The wrist of a palletizing arm tilts about a level axis and carries the upright joint that turns the tool. From the tilt axis, with x outward, y away from the forearm and z up: the tilt reducer's output, 146 mm across with ten M12 threads on an 88 mm circle and a 10 mm dowel at 62 mm radius, bears at y = 20. Its motor (110 mm pilot, four M8 on 145 mm) stands at y = 84, and its pinion passes through in oil. At x = 280 the tool reducer's flange bolts up against z = −188 (200 mm pilot, sixteen M8 on 224 mm), round a 70 mm cable tube. Its motor, of the same size, stands upright at y = 98, z = −70. Also screwed on are a zeroing gauge (M8 at x = 0, z = 138, on y = 62), the holder of another (two M6, 44 mm apart about x = 280, y = 141, against z = −188) and a cable bracket (two M8 at x = 198, z = −154 and −126, on y = −130). Peak torques are 3.5 kN m in tilt and 2.2 kN m at the tool, which weighs up to 180 kg with its load. 40 a year.

A gear room, an oil well and two motor seats at right angles call for a cored casting, and at 40 a year that means sand. A356 in temper T6 keeps weight off the end of the arm, where iron would weigh over two and a half times as much.

A drum of 128 mm radius closes over the tool reducer with a 22 mm ceiling. A 43 mm thick cheek takes the tilt reducer on one face and its motor on the other, with an oil well between. A neck joins them, hollowed from the far side. All seats are milled from four sides.

The reducer's M8 screws engage 22 mm. Their holes are drilled 29 mm deep, and the neck's pocket ends at x = 160 to leave 6 mm of metal beside the one at x = 170, y = 22. A pocket that ran on to x = 172 would open that hole after 21 mm. The ten M12 screws, at 55 kN and a friction of 0.15, hold 0.15 × 10 × 55 × 0.044 = 3.6 kN m. That is barely over the peak, so the dowel backs them up. Hardened 20 mm washers spread the preload, but still press with about 320 MPa, so settling has to be tested.

The part in FreeCAD (millimetres):

```python
"""Wrist housing."""

import FreeCAD as App
import Part
from FreeCAD import Vector
from math import cos, radians, sin, tan


def pos(x=0, y=0, z=0):
    return App.Placement(Vector(x, y, z), App.Rotation())


def rot(axis, angle):
    return App.Placement(Vector(0, 0, 0), App.Rotation(axis, angle))


NEAR = rot(Vector(1, 0, 0), 90)
FAR = rot(Vector(1, 0, 0), -90)
DOWN = rot(Vector(1, 0, 0), 180)
SIDE = rot(Vector(1, 1, 1), 120)  # x to y, y to z
FLANGE_OUT = 280
FLANGE_DOWN = 250
FLANGE = pos(FLANGE_OUT, 0, -FLANGE_DOWN)
PITCH = {6: 1, 8: 1.25, 10: 1.5, 18: 1.5}  # M18 fine
CLEAR = {12: 13.5}
STOCK, DRAFT, LEAD_IN = 4, 2, 1  # machining stock and draft of the castings, chamfer of the seats
DRILL_POINT = 140
TOOLING_D = 8.5
PAD_STOCK = 2
GAUGE_SPAN = 82
NOTCH_HEIGHT = 15
GAUGE_SEAT_D = 24
SMALL = dict(pilot=110, foot=12, bolts=dict(count=4, circle=145, thread=8, length=30))
GEAR = {
    "A5": dict(out_d=146, out_bolts=dict(count=10, circle=88, thread=12, length=40), dowel_r=62),
    "A6": dict(flange_d=243, pilot_d=200, flange_from=4, flange_to=42, case_bolts=dict(count=16, circle=224, thread=8, length=60)),
}
CASE_PILOT, OUT_PILOT, MOTOR_PILOT, DOWEL_D = 12, 6, 8, 10  # depths of the three kinds of seat, clocking dowel
OUT_GRIP = {"A5": 24}  # wall under the heads of the output screws
HARD_WASHER = (20, 2)  # captive on the output screws of A5, so that the aluminium bears their preload as class 12.9
MOTOR_OFFSET = {"A6": 98}  # the hollow reducers are driven from the side
TOOL_FLANGE_T = 20
A5_GEAR, A6_GEAR = pos(0, 20, 0) * NEAR, pos(0, 0, TOOL_FLANGE_T)
TOOL_SPIGOT = (160, 15)
A5_MOTOR = pos(0, 84, 0) * FAR * rot(Vector(0, 0, 1), 90)
A6_MOTOR = pos(FLANGE_OUT, MOTOR_OFFSET["A6"], -70)
DRUM_R, DRUM_TOP, DRUM_CEILING = 128, -94, -116
CHEEK_R, CHEEK_FACES = 116, (17, 60)
NECK = [(20, -160, 60, 20, 58), (108, -176, 2, 17, 60), (176, -184, -68, -46, 82), (245, -185, -99, -112, 112)]
WRIST_LUGS = [[(-28, -160, 5), (60, -164), (60, -80), (-8, -100, 10)], [(80, 40), (150, 22, 8), (156, -16, 8), (120, -70), (70, -60)]]
BRACKET_SCREWS = [(0, -14), (0, 14)]  # (x, up) in the back of the bracket
PLATE_T = 12.7


def placed(at, shape):
    return shape.transformed(at.toMatrix())


def polar(radius, angle):
    return radius * cos(radians(angle)), radius * sin(radians(angle))


def ring(at, bolts):
    """The places of a bolt circle, half a pitch off the x axis."""
    return [at * pos(*polar(bolts["circle"] / 2, 360 * (k + 0.5) / bolts["count"])) for k in range(bolts["count"])]


def pair(half, middle=0):
    return middle - half, middle + half


def corner(points, k):
    """A corner of a polygon, the directions of its two sides and half the angle between them."""
    before, at, after = [Vector(p[0], p[1], 0) for p in (points[k - 1], points[k], points[(k + 1) % len(points)])]
    back, on = (before - at).normalize(), (after - at).normalize()
    return at, back, on, back.getAngle(on) / 2


def outline(points):
    """A closed polygon in XY; a third number rounds that corner."""
    ends, arcs = [], []
    for k, p in enumerate(points):
        at, back, on, half = corner(points, k)
        if len(p) == 3:
            radius = p[2]
            first, last = at + back * (radius / tan(half)), at + on * (radius / tan(half))
            middle = at + (back + on).normalize() * (radius / sin(half) - radius)
            ends.append((first, last))
            arcs.append(Part.Arc(first, middle, last).toShape())
        else:
            ends.append((at, at))
            arcs.append(None)
    edges = []
    for k, arc in enumerate(arcs):
        edges.append(Part.LineSegment(ends[k - 1][1], ends[k][0]).toShape())
        if arc:
            edges.append(arc)
    return Part.Wire(edges)


def shrunk(points, inset):
    """The corners of a convex polygon whose sides are moved inwards."""
    moved = []
    for k, p in enumerate(points):
        at, back, on, half = corner(points, k)
        at = at + (back + on).normalize() * (inset / sin(half))
        moved.append((at.x, at.y, *[radius - inset for radius in p[2:]]))
    return moved


def turned(profile):
    """A solid of revolution about z, from (radius, z) corners."""
    face = Part.Face(placed(NEAR, outline(profile)))
    return face.revolve(Vector(0, 0, 0), Vector(0, 0, 1), 360)


def sleeve(outer_d, z0, z1):
    return Part.makeCylinder(outer_d / 2, z1 - z0, Vector(0, 0, z0))


def block(xs, ys, zs, radius):
    """A box between limits, with its upright edges rounded."""
    box = Part.makeBox(xs[1] - xs[0], ys[1] - ys[0], zs[1] - zs[0], Vector(xs[0], ys[0], zs[0]))
    upright = [e for e in box.Edges if abs(e.Vertexes[0].Z - e.Vertexes[1].Z) > 0.1]
    return box.makeFillet(radius, upright)


def boss(diameter, height):
    """A cast boss with draft, hanging from its face at z = 0."""
    return turned([(0, 0), (diameter / 2, 0, 3), (diameter / 2 + height * tan(radians(2 * DRAFT)), -height), (0, -height)])


def lug(points, near, far, parting):
    """A cast lug with the side outline (x, z), drafted both ways from the parting."""
    halves = []
    for end in (near, far):
        inset = abs(end - parting) * tan(radians(DRAFT / 2))
        widest = placed(pos(0, parting, 0) * NEAR, outline(points))
        narrowest = placed(pos(0, end, 0) * NEAR, outline(shrunk(points, inset)))
        halves.append(Part.makeLoft([widest, narrowest], True, True))
    return halves[0].fuse(halves[1])


def tower(rows):
    """A loft along z through rounded squares: z, width, depth, corner radius."""
    sections = []
    for z, width, depth, radius in rows:
        x, y = width / 2, depth / 2
        sections.append(placed(pos(0, 0, z), outline([(-x, -y, radius), (x, -y, radius), (x, y, radius), (-x, y, radius)])))
    return Part.makeLoft(sections, True)


def limb(rows, bevel, radius):
    """A loft along x through bevelled sections. bevel: width and depth of the bevels on the near and far faces."""
    width, depth = bevel
    sections = []
    for x, z0, z1, y0, y1 in rows:
        widest = (y0 + y1) / 2
        a = (widest - y0 - depth) * tan(radians(DRAFT))
        edge = [(y0, a + width, radius), (y0 + depth, a, radius), (widest, 0), (y1 - depth, a, radius), (y1, a + width, radius)]
        points = [(y, z0 + inset, *r) for y, inset, *r in edge] + [(y, z1 - inset, *r) for y, inset, *r in reversed(edge)]
        sections.append(placed(pos(x) * SIDE, outline(points)))
    return Part.makeLoft(sections, True, False, False, 8)


def spotted(places, d, height=STOCK):
    """Spot faces or counterbores whose floors lie at the places."""
    return [placed(at, sleeve(d, 0, height + 1)) for at in places]


def faced(at, d, height=STOCK):
    """A round flat: what stands over the place is milled away."""
    return spotted([at], d, height)


def bored(at, d, depth):
    """An H7 seat with a flat floor and a lead-in."""
    r = d / 2
    return [placed(at, turned([(0, 0), (r + LEAD_IN, 0), (r, -LEAD_IN), (r, -depth), (0, -depth)]))]


def drill_tip(d, depth):
    return -depth - d / 2 / tan(radians(DRILL_POINT / 2))


def drilled(places, d, depth):
    hole = turned([(0, 0.5), (d / 2, 0.5), (d / 2, -depth), (0, drill_tip(d, depth))])
    return [placed(at, hole) for at in places]


def stepped(places, d, depth, drill_d, drill_depth):
    """Holes that are finished to d over the depth, and drilled deeper."""
    hole = turned([(0, 0.5), (d / 2, 0.5), (d / 2, -depth), (drill_d / 2, -depth), (drill_d / 2, -drill_depth), (0, drill_tip(drill_d, drill_depth))])
    return [placed(at, hole) for at in places]


def reamed(places, d, depth):
    return stepped(places, d, depth, d - 0.2, depth + 3)


def tapped(places, thread, depth, drill_depth=0):
    pilot_drill = round(thread - PITCH[thread] + 0.01, 1)
    return stepped(places, thread, depth, pilot_drill, drill_depth or depth + 3 * PITCH[thread])


def case_seat(at, gear, run_out=3):
    """Flat, pilot and bolt circle for a reducer's case."""
    mouth, bolts = at * pos(0, 0, gear["flange_to"]) * DOWN, gear["case_bolts"]
    engaged = bolts["length"] - (gear["flange_to"] - gear["flange_from"])
    return faced(mouth, gear["flange_d"] + 24) + bored(mouth, gear["pilot_d"], CASE_PILOT + 2) + tapped(ring(mouth, bolts), bolts["thread"], engaged + run_out)


def out_screws(at, axis):
    return ring(at * pos(0, 0, -OUT_GRIP[axis]) * DOWN, GEAR[axis]["out_bolts"])


def out_seat(at, axis, pad_d, spot_d):
    """Flat, recess, dowel hole and screw holes for a reducer's carrier."""
    gear, mouth = GEAR[axis], at * pos(0, 0, OUT_PILOT)
    bolts = gear["out_bolts"]
    return (faced(mouth, pad_d) + bored(mouth, gear["out_d"], OUT_PILOT) + reamed([at * pos(gear["dowel_r"], 0)], DOWEL_D, 10)
            + drilled(ring(at, bolts), CLEAR[bolts["thread"]], OUT_GRIP[axis] + 3) + spotted(out_screws(at, axis), spot_d))


def motor_seat(at, servo, pad_d):
    bolts = servo["bolts"]
    return faced(at, pad_d) + bored(at, servo["pilot"], MOTOR_PILOT + 2) + tapped(ring(at, bolts), bolts["thread"], bolts["length"] - servo["foot"] + 3)


def oil_ports(places, through, sunk=STOCK):
    return spotted(places, 28, sunk) + tapped(places, 18, 15, through)


def gauge_hole(at, through):
    return tapped([at], 8, 14, through)


def bracket_seat(at, screws, d):
    return faced(at, d, 2) + tapped([at * pos(x, up) for x, up in screws], 8, 17)


A5_GAUGE = pos(0, 62, 138) * FAR  # zeroing cartridge, in an ear of the wrist
A6_PORT = pos(FLANGE_OUT, -DRUM_R - 2, -150) * NEAR
A6_SEAL_SEAT = pos(FLANGE_OUT, 0, DRUM_CEILING + 2) * DOWN
WRIST_BOSS, DRUM_PLUG = pos(40, 62, -124) * FAR, pos(FLANGE_OUT + 72, -30, DRUM_TOP)
A6_GAUGE_UP = 12
HOLDER_SCREW_X = 22
A6_GAUGE = FLANGE * pos(0, TOOL_SPIGOT[0] / 2 + GAUGE_SPAN - NOTCH_HEIGHT, A6_GAUGE_UP) * FAR
HOLDER_DROP = TOOL_FLANGE_T + GEAR["A6"]["flange_to"] - A6_GAUGE_UP
HOLDER_SEAT = A6_GAUGE * pos(0, -HOLDER_DROP, -PLATE_T / 2) * FAR
A6_VENT, DRUM_CLIP = pos(FLANGE_OUT - 30, -72, DRUM_TOP), pos(FLANGE_OUT, 2 - DRUM_R, DRUM_TOP - 15) * NEAR  # the latter is a spare thread for a cable clip
WRIST_PAD = pos(198, A6_PORT.Base.y, -140) * NEAR
WRIST_GATE = pos(FLANGE_OUT, 165, -130) * FAR  # where the sprue is milled off


def wrist_skin():
    rim = (FLANGE * A6_GEAR).Base.z + GEAR["A6"]["flange_to"] - STOCK
    near, far = CHEEK_FACES
    skin = limb(NECK, (12, 10), 10)
    others = [
        placed(pos(FLANGE_OUT, 0), turned([(0, rim), (DRUM_R, rim), (DRUM_R - 3, DRUM_TOP, 10), (0, DRUM_TOP)])),
        placed(FAR, turned([(0, near), (CHEEK_R, near, 8), (CHEEK_R - 4, far, 16), (0, far)])),
        placed(A5_GEAR * pos(0, 0, OUT_PILOT + STOCK), boss(170, 12)),
        placed(A5_MOTOR * pos(0, 0, STOCK), boss(172, 34)),
        placed(A6_MOTOR, tower([(-112, 132, 132, 22), (STOCK, 126, 126, 16)])),
    ]
    others += [lug(points, 23, 55, 40) for points in WRIST_LUGS]
    others += [
        block(pair(22), (22, A5_GAUGE.Base.y + PAD_STOCK), (90, A5_GAUGE.Base.z + 14), 6),
        placed(HOLDER_SEAT, block(pair(34), (-11, 24), (-16, STOCK), 6)),
        placed(WRIST_PAD, block(pair(15), pair(36), (-56, 2), 8)),
        placed(A6_PORT * pos(0, 0, PAD_STOCK), boss(36, 14)),
        placed(WRIST_BOSS, boss(28, 16)),
        placed(WRIST_GATE * pos(0, 0, STOCK), boss(76, 12)),
    ]
    for other in others:
        skin = skin.fuse(other)
    return skin.removeSplitter()


def wrist_cores():
    radius, neck = GEAR["A6"]["pilot_d"] / 2 - STOCK, SMALL["pilot"] / 2 - STOCK
    gear_room = placed(pos(FLANGE_OUT, 0), turned([(0, -240), (radius, -240), (radius, DRUM_CEILING, 8), (37, DRUM_CEILING), (37, -90), (33, -84), (33, -20), (0, -20)]))
    motor_room = placed(A6_MOTOR, sleeve(52, -76, 40))
    floor = A5_GEAR.Base.y + OUT_GRIP["A5"] + 2 - A5_MOTOR.Base.y
    well = placed(A5_MOTOR, turned([(0, -120), (22, -120), (22, floor), (58, floor, 3), (58, -10), (neck, -8), (neck, 40), (0, 40)]))
    pocket = limb([(128, -164, -92, 22, 200), (160, -168, -101, -3, 200)], (6, 6), 6)  # lightens the neck from the far side, and ends short of a case screw's hole
    return [gear_room.fuse(motor_room), well, pocket]


WRIST_CUTS = (case_seat(FLANGE * A6_GEAR, GEAR["A6"]) + faced(A6_SEAL_SEAT, 104, 2) + bored(A6_SEAL_SEAT, 85, 8)
              + motor_seat(A6_MOTOR, SMALL, 180) + out_seat(A5_GEAR, "A5", 178, HARD_WASHER[0] + 1) + motor_seat(A5_MOTOR, SMALL, 182)
              + oil_ports([A6_PORT], 40) + tapped([DRUM_CLIP], 6, 12) + bracket_seat(WRIST_PAD, BRACKET_SCREWS, 80) + faced(WRIST_GATE, 100)
              + spotted([A5_GAUGE], GAUGE_SEAT_D) + faced(HOLDER_SEAT, 84) + tapped([HOLDER_SEAT * pos(x) for x in pair(HOLDER_SCREW_X)], 6, 19))
WRIST_JIG_CUTS = gauge_hole(A5_GAUGE, 42)
WRIST_TOOLING = tapped([DRUM_PLUG, A6_VENT], 10, 14, 48) + drilled([WRIST_BOSS], TOOLING_D, 48) + drilled([pos(136, 55, 2) * FAR], TOOLING_D, 36)
blank = wrist_skin()
cuts = WRIST_CUTS + WRIST_JIG_CUTS + WRIST_TOOLING
cores = wrist_cores()

result = blank.cut(cores).cut(cuts).removeSplitter()
Part.show(result)
```
